When a contactor opens 125 A at 400 V, a stack of four steel plates beside each break splits the arc. Two of these parts, one at each side, hold the stack together.

- Datum: the deck on which the stack stands.
- The plates are 21 mm wide between the two parts and 1.21 mm thick. Their undersides lie at 2.5, 5.7, 8.9 and 12.1 mm.
- Each plate has a tab at either side, 10 mm wide and in the middle of the stack's length, whose end is staked over into a head 0.3 mm high.
- The plates must stay insulated from each other.
- The stack stands on the deck. Its only fixing is a chamber in the moulded cover, which is lowered over it and screwed down onto the deck. The chamber's roof is at 33 mm. Near the roof it is 20.2 mm long and 23.2 mm wide, and it widens toward the deck, to 23.9 mm at the highest plate.
- The parts face the arc itself, many times over the years.
- Quantity: 64,000 a year.

Metal sides would join the four plates into one, and the arc would no longer be split. Most plastics would melt or leave a conducting track. Vulcanised fibre insulates, chars slowly, and gives off gas that helps to cool the arc. It also punches cleanly, so one stroke of a compound die cuts the outline and all four slots, which suits 64,000 a year.

The sheet is 1 mm thick. Two of them and the plates measure 23 mm, just inside the chamber's 23.2 mm at the roof. Across the staked heads the stack measures 23.6 mm, but they lie low, where the chamber is at least 23.9 mm wide.

The highest plate ends at 13.3 mm, but the cheek goes on to 32.5 mm. It stands between deck and roof, so the stack can't lift out and needs no screw or glue. At the chamber's full 33 mm it would have no play there, and a cheek punched slightly high, or swollen in damp air, would hold the cover off the deck. So its top edge stays 0.5 mm below the roof, and the stack can rise by no more than that. Its 20 mm length nearly fills the chamber too, but has 0.2 mm of play at the roof and more toward the deck.

The slots are 10.2 x 1.31 mm, 0.2 and 0.1 mm larger than the tabs, so the plates enter easily before staking. Between slots 1.9 mm of fibre remains, which keeps the plates apart.

The part in build123d (millimetres):

```python
"""Chute cheek."""

from build123d import *

CASE_T = 3
DECK_TOP = 90
COVER_TOP = 126
CHUTE_L = 20
ARC_T = 1.21
ARC_TAB = 10
CHEEK_T = 1
CHEEK_PLAY = 0.5  # under the chamber's roof
ARC_ZS = [2.5 + 3.2 * k for k in range(4)]  # above the deck
CUT = Mode.SUBTRACT


def rects(plane, w, h, spots=((0, 0),), r=0):
    with BuildSketch(plane) as sketch:
        with Locations(*spots):
            RectangleRounded(w, h, r) if r else Rectangle(w, h)
    return sketch.sketch


high = COVER_TOP - CASE_T - DECK_TOP - CHEEK_PLAY
with BuildPart() as cheek:
    extrude(rects(Plane.YZ, CHUTE_L, high, [(0, high / 2)], r=1), CHEEK_T / 2, both=True)
    extrude(rects(Plane.YZ, ARC_TAB + 0.2, ARC_T + 0.1, [(0, z + ARC_T / 2) for z in ARC_ZS]), CHEEK_T, both=True, mode=CUT)

result = cheek.part
```
